- Base of a small toy car; everything mounts on it. Datum: centre line over the rear axle, x forward, y left.
- Side frames, 3 mm thick, at y ±24.5: 13 mm lugs pass down at x 0 and 70; screws from below at x 15.5 and 52.
- Motor brackets, 3 mm thick: at y −19.8, a 9 mm tab at x −8.1, screws at −15.5 and −0.7; at y 8.4, 5 mm tabs at −14.3 and −1.9, screw at −8.1.
- Rear lugs and brackets set the gear centres, within 0.15 mm.
- Gear: 28.8 mm across, 2 wide, at (0, 19), axis 6.2 below the top face, floating ±0.8.
- Screws into this part, 2.3 mm thread: (8, ±10), (40, ±10), (26, −1.5), (43.4, −1.5), (37, −21).
- Antenna foot lies on top to y −37. Two leads rise at (35, 31.5).
- 35 mm wheels at x 0 and 70, outside y ±33.5; 20 mm pulleys there, outside y −29.4. A rubber band joins the pulleys at y −31.8, with one run 2.5 mm above the top face and the other 14.9 mm below it.
- Wall impact: 600 N on the front.
- 20,000 a year.

Nearly every neighbour needs a slot or a hole in one plane, so a flat sheet does the job: 3 mm plywood, laser-cut, with the 1.8 mm screw pilots drilled.

The gear centres decide the slots. Those for the brackets and rear lugs are exactly as long as the tabs, so nothing can shift along the car. The front lugs get 0.2 mm of play, since they set no gear. All these slots are 3.2 mm wide for 3 mm sheet.

The gear passes through a 30 × 5 mm slot, which leaves 0.7 mm beside it at either end of its float.

Beside the wheels the sheet is 57 mm wide, which clears them by 5 mm and the pulleys by 0.9 mm. Between the wheels it steps out to 39.5 mm each side. The right step reaches out between the band's two runs and supports the antenna's foot, whose 0.8 mm wire stays 1.7 mm under the upper run, and the left one's window passes the leads.

The bumper is solid, with a 28 mm flat: 600 / (28 × 3) is 7 MPa. Pierced ears, 14 mm across, flank it.

The model, in build123d:

```python
"""Chassis."""

from math import sqrt
from build123d import *

PLY = 3
TAB_PLAY = 0.2
SLOT = PLY + TAB_PLAY
PILOT_D = 1.8
CLEAR_D = 2.5
WHEELBASE = 70
AXLE_DROP = 6.2
AXLES = (0, WHEELBASE)
FRAME_Y = 24.5
LUG_W = 13
FRAME_SCREWS = (15.5, 52)
DECK_HALF, STEP_HALF = 28.5, 39.5
CHASSIS_EDGE = [(-31, 5.5), (-27.5, 11.5), (-36.5, 18), (-36.5, 25.5), (-29, 30.5), (-25, STEP_HALF), (-19, STEP_HALF), (-19, DECK_HALF),
                (21, DECK_HALF), (21, STEP_HALF), (42, STEP_HALF), (51.5, DECK_HALF), (95, DECK_HALF)]
CHASSIS_WINDOWS = [
    [(-34, 19.5), (-30, 16.5), (-27, 17.5), (-27, 26), (-34, 23.5)],
    [(26, DECK_HALF), (44, DECK_HALF), (39, 34.5), (26, 34.5)],
]
EAR, EAR_R, EAR_HOLE_D = (99.5, 39.5), 7, 3
BUMPER_X, BUMPER_FLAT, BUMPER_END = 108.5, 14, (104, 36)
CENTRES = 16.95
GEAR_Y, GEAR_SLOT = 19, (30, 5)
CAN_L = 18
CAP_L = 7
MOTOR_H = 8.7
MOTOR_X = -sqrt(CENTRES**2 - (MOTOR_H + AXLE_DROP) ** 2)
CAP_BRACKET_Y = -19.8
NOSE_BRACKET_Y = CAP_BRACKET_Y + PLY + CAP_L + CAN_L + TAB_PLAY
CAP_TAB_W = 9
CAP_SCREWS = (-7.4, 7.4)
NOSE_TAB_W, NOSE_TABS = 5, (-6.2, 6.2)
HOLDER_SCREWS = (-8.7, 8.7)
HOLDER_AT = (34.7, -1.5)
RECEIVER_X = 24
RECEIVER_HOLES = [(x, y) for x in (-16, 16) for y in (-10, 10)]
ANTENNA_AT = (37, -21)
NOSE_BRACKET_SCREW = (MOTOR_X, NOSE_BRACKET_Y)
CAP_BRACKET_SCREWS = [(MOTOR_X + x, CAP_BRACKET_Y) for x in CAP_SCREWS]
RECEIVER_SCREWS = [(RECEIVER_X + x, y) for x, y in RECEIVER_HOLES]
CAR_HOLDER_SCREWS = [(HOLDER_AT[0] + x, HOLDER_AT[1]) for x in HOLDER_SCREWS]

with BuildPart() as part:
    with BuildSketch():
        with BuildLine():
            Polyline((CHASSIS_EDGE[0][0], 0), *CHASSIS_EDGE, (CHASSIS_EDGE[-1][0], BUMPER_END[1]), BUMPER_END)
            TangentArc((BUMPER_X, BUMPER_FLAT), BUMPER_END, tangent=(0, 1))
            Polyline((BUMPER_X, BUMPER_FLAT), (BUMPER_X, 0), (CHASSIS_EDGE[0][0], 0))
        make_face()
        with Locations(EAR):
            Circle(EAR_R)
            Circle(EAR_HOLE_D / 2, mode=Mode.SUBTRACT)
        for window in CHASSIS_WINDOWS:
            Polygon(*window, align=None, mode=Mode.SUBTRACT)
        for x, play in zip(AXLES, (0, TAB_PLAY)):
            with Locations((x, FRAME_Y)):
                Rectangle(LUG_W + play, SLOT, mode=Mode.SUBTRACT)
        with Locations([(x, FRAME_Y) for x in FRAME_SCREWS]):
            Circle(CLEAR_D / 2, mode=Mode.SUBTRACT)
        mirror(about=Plane.XZ)
        with Locations((0, GEAR_Y)):
            Rectangle(*GEAR_SLOT, mode=Mode.SUBTRACT)
        with Locations((MOTOR_X, CAP_BRACKET_Y)):
            Rectangle(CAP_TAB_W, SLOT, mode=Mode.SUBTRACT)
        with Locations([(MOTOR_X + x, NOSE_BRACKET_Y) for x in NOSE_TABS]):
            Rectangle(NOSE_TAB_W, SLOT, mode=Mode.SUBTRACT)
        with Locations(NOSE_BRACKET_SCREW, *CAP_BRACKET_SCREWS):
            Circle(CLEAR_D / 2, mode=Mode.SUBTRACT)
        with Locations(*RECEIVER_SCREWS, *CAR_HOLDER_SCREWS, ANTENNA_AT):
            Circle(PILOT_D / 2, mode=Mode.SUBTRACT)
    extrude(amount=PLY)

result = part.part
```
